Design the flap that lets compressed air out of a piston compressor's cylinder and shuts against its return. It lies on a ground plate over a slot 24 × 14 mm with round ends, whose centre is the datum. Two M5 screws hold it, 31 and 41 mm from there along the slot's length. Above it is a stop, flat from the screws to 22 mm short of the datum, then curving away with a radius of 180 mm. The flap opens and shuts 570 times a minute in hot, oily air at about 200 °C. When shut it holds back up to 11 bar. The chamber around it is round, 88 mm wide, halved by an 8 mm wall along the slot's length. Its centre lies 14 mm from the datum toward the screws and 19 mm to the side, so keep within 24 mm of width. Yearly need: 800.

The flap is its own spring, so it is cut from hard stainless strip, type 301, which keeps its spring at this heat. I choose 0.5 mm.

Rolled onto the stop, it bends to 193,000 × 0.25 / 180 = 270 MPa. Shut, it bridges the port; even an endless slot 14 mm wide would give 0.75 × 1.1 × (14 / 0.5)² = 650 MPa, and the short, round-ended one gives less. I put the strip's endurance at about 700 MPa, to be proved by test. Thicker strip would raise the first figure, thinner strip the second.

The outline is 66 × 20 mm, which laps the port by 3 mm at the sides and 5 mm at the tip. Corners of 8 mm radius leave no sharp point to crack, and at the screws' end they clear the chamber's round wall by 1.8 mm, where square ones would hit it. The 5.3 mm holes clear the screws, and tumbling takes off the cut edges' burrs.

The part in OpenSCAD (millimetres):

```openscad
// Delivery reed. It lies on z = 0, with the slot's centre at x = 14, y = 0.

$fn = 96;

REED_T = 0.5;
REED_SCREW_X = [-27, -17];
REED_ROOT = -33;
REED_TIP = 31;
REED_W = 20;

module delivery_reed() {
    linear_extrude(REED_T)
        difference() {
            translate([(REED_ROOT + REED_TIP) / 2 - 1, 0])
                offset(r = 8) offset(delta = -8)
                    square([REED_TIP - REED_ROOT + 2, REED_W], center = true);
            for (x = REED_SCREW_X)
                translate([x, 0])
                    circle(r = 2.65);
        }
}

delivery_reed();
```
